This is the last gear of a robot cleaner's wheel drive, and it carries the wheel. Measure x in mm along the axle from the gear case's floor, positive toward the lid.

1. Driven at 4:1 by a 12-tooth pinion: module 0.7, 20 degrees, shift +0.3, 21 mm away, from x 0.5 to 6.2.
2. Runs in a ball bearing, bore 8, x -5 to 0, and a bush, bore 6, x 9.7 to 12.7.
3. Turns a wheel with a 5.75 square socket from x -5 to -13.6. A 2.9 thread-forming screw, its head at x -15.5 and its shank 9.5 long, holds the wheel on.
4. Room: radius 18 inside the case. From x 6.2 to 9.5 a neighbouring gear leaves only 6.2.
5. 0.8 N m at worst, 81 rpm, and 15 N from the wheel at x -12.
6. 120,000 a year, greased.

At 0.8 N m the teeth carry 0.8 / 0.0168 = 48 N. I make gear and axle one moulding in glass-filled nylon, which saves a steel shaft and a joint that could slip.

The gear has 48 teeth with a shift of -0.3, to keep the 21 mm centres. It is 5.3 wide, which stops at x 5.8, short of the neighbouring gear. Tooth stress is 48 / (5.3 × 0.7 × 0.35) = 37 MPa. A recess in one face leaves a 2.45 web between hub and rim, so the thick middle doesn't sink and pull the teeth out of round.

The 8.04 journal presses into the bearing, against a 10 mm shoulder. The outer journal is 5.85 and runs free in the bush. Beyond the bearing a 5.6 square, 8 long, drives the wheel. A bore runs right through: narrow at the wheel's end for the screw, about 3 wide for the rest, so the axle is nowhere a solid bar.

CAD program (CadQuery, mm):

```python
"""Axle gear. Last gear with the wheel's axle moulded on, in glass-filled nylon. At the driver's limit of 0.8 N m its teeth bear 37 MPa.
The axle stands along z here: z is the brief's x, from the same origin and positive toward the lid."""

from math import acos, cos, pi, radians, sin, tan
import cadquery as cq

THIN = 2
DRAFT = 0.6
LEAD_IN = 0.3
BAND = 2.9
LEAN = tan(radians(DRAFT))
RIB_BLEND = 0.6
PILOT = 2.3
CASE_DEPTH = 10
STAGES = [(0.7, 12, 48), (0.6, 12, 48), (0.5, 12, 48)]  # module, pinion, wheel; from the axle to the motor, 64:1
SHIFT = 0.3
BACKLASH = 0.05
GEAR_RIM = 3
LEVEL_A = 0.5
GEARS_END = 9.5
AXLE_GEAR_W = 5.3
AXLE_SQUARE = 5.6
BUSH = (6, 8, 3)


def toothed(module, teeth, shift, z):
    """The outline of a 20 degree involute gear with a tooth on +x, its root below the base circle."""
    pitch, pressure = module * teeth / 2, radians(20)
    base, root, tip = pitch * cos(pressure), pitch - (1.25 - shift) * module, pitch + (1 + shift) * module
    involute = lambda a: tan(a) - a
    half = lambda r: (pi * module / 2 + 2 * shift * module * tan(pressure) - BACKLASH) / (2 * pitch) + involute(pressure) - involute(acos(min(base / r, 1)))
    flank = [base, (2 * base + tip) / 3, tip]
    at = lambda r, a: (r * cos(a), r * sin(a))
    outline = cq.Workplane("XY", origin=(0, 0, z)).moveTo(*at(base, -half(base)))
    for k in range(teeth):
        a = 2 * pi * k / teeth
        following = a + 2 * pi / teeth
        up, down = [at(r, a - half(r)) for r in flank], [at(r, a + half(r)) for r in reversed(flank)]
        outline = (
            outline.threePointArc(up[1], up[2])
            .lineTo(*down[0])
            .threePointArc(down[1], down[2])
            .lineTo(*at(root, a + half(root)))
            .lineTo(*at(root, following - half(root)))
        )
        if k < teeth - 1:
            outline = outline.lineTo(*at(base, following - half(base)))
    return outline.close()


def turned(*profile):
    """Revolves a profile of (r, z) about the z axis."""
    return cq.Workplane("XZ").polyline(profile).close().revolve(360, (0, 0), (0, 1))


module, _, teeth = STAGES[0]
gear_top = LEVEL_A + AXLE_GEAR_W
shaft_end = CASE_DEPTH + THIN

# The large gear, cored out from one face between hub and rim
hub = 8 / 2
rim = module * teeth / 2 - GEAR_RIM
web = (LEVEL_A + gear_top) / 2 - 0.2
taper = (gear_top - web) * LEAN
recess = (
    cq.Sketch()
    .polygon([(hub, gear_top), (hub + taper, web), (rim - taper, web), (rim, gear_top), (hub, gear_top)])
    .vertices("<Y")
    .fillet(RIB_BLEND)
)
gear = (
    toothed(module, teeth, -SHIFT, LEVEL_A)
    .extrude(AXLE_GEAR_W)
    .cut(cq.Workplane("XZ").placeSketch(recess).revolve(360, (0, 0), (0, 1)))
)

# Shoulder and journal
bearing = 8.04 / 2  # 688 bearing
gear = gear.union(
    turned(
        (0, LEVEL_A),
        (5, LEVEL_A),
        (5, 0),
        (bearing, 0),
        (bearing, -BAND),
        (bearing - LEAD_IN, -5),
        (0, -5),
    )
)

# Square for the wheel
square = cq.Sketch().rect(AXLE_SQUARE, AXLE_SQUARE).vertices().fillet(0.9)
gear = gear.union(cq.Workplane("YX", origin=(0, 0, -5)).placeSketch(square).extrude(8, taper=DRAFT))

# Hub and journal toward the lid
journal = (BUSH[0] - 0.15) / 2
gear = gear.union(
    turned(
        (0, gear_top),
        (hub, gear_top),
        (hub - (GEARS_END - gear_top) * LEAN, GEARS_END),
        (journal, GEARS_END),
        (journal, shaft_end - LEAD_IN),
        (journal - LEAD_IN, shaft_end),
        (0, shaft_end),
    )
)

# Cored hole for a thread-forming screw, with draft and a lead-in, and the wider bore above it
pilot = PILOT / 2 + 0.03
mouth = PILOT / 2 + LEAD_IN
lead = (mouth - pilot) / (1 - LEAN)
gear = gear.cut(
    turned(
        (0, -13),
        (mouth, -13),
        (mouth - lead, -13 + lead),
        (pilot - 11 * LEAN, -2),
        (3.2 / 2 - (shaft_end + 2) * LEAN, -2),
        (3.2 / 2, shaft_end),
        (0, shaft_end),
    )
)

result = gear
```
